Gives a lifting eye its thread on the side of a palletizer's column, which is craned on to its base during assembly.

- Column wall: 8 mm structural steel, flat and weldable, with a 17.5 mm hole at the lifting point.
- Eye bolt: DIN 580, M16, thread 27 mm long, collar 35 mm across. The ring's centre is 30.5 mm above the collar's seat.
- Load: up to 350 kg (3.4 kN) along the wall, square to the bolt.
- The thread's tip may enter the wall's hole but not stand out inside, where a counterweight runs.
- Painted with the column; indoor use.
- Two on each column, 120 a year.

An 8 mm wall would hold only four turns of M16, so the thread needs its own body. I turn it from round S235, which welds readily to the column, and tap it right through.

It is 20 mm high. That gives ten turns of thread, and the bolt's last 7 mm end inside the wall's 8 mm. The diameter of 36 mm backs the eye's 35 mm collar almost to its edge.

The side pull acts 50.5 mm from the wall: 3.4 kN x 50.5 mm = 172 N m. A weld of 4 mm throat round the foot has a section modulus of about 4,070 mm³, so it sees 42 MPa. The outer edges have 0.8 mm chamfers.

The model, in FreeCAD:

```python
"""Eye boss."""

import FreeCAD as App
import Part
from FreeCAD import Vector

LEAD_IN = 0.8
EYE_BOSS_H = 20
LIFTING_EYE = (16, 27, 35, 12, 63, 62)

part = Part.makeCylinder(36 / 2, EYE_BOSS_H)
rims = [e for e in part.Edges if isinstance(e.Curve, Part.Circle)]
part = part.makeChamfer(LEAD_IN, rims)
part = part.cut(Part.makeCylinder(LIFTING_EYE[0] / 2, EYE_BOSS_H + 2, Vector(0, 0, -1)))

result = part
Part.show(result)
```
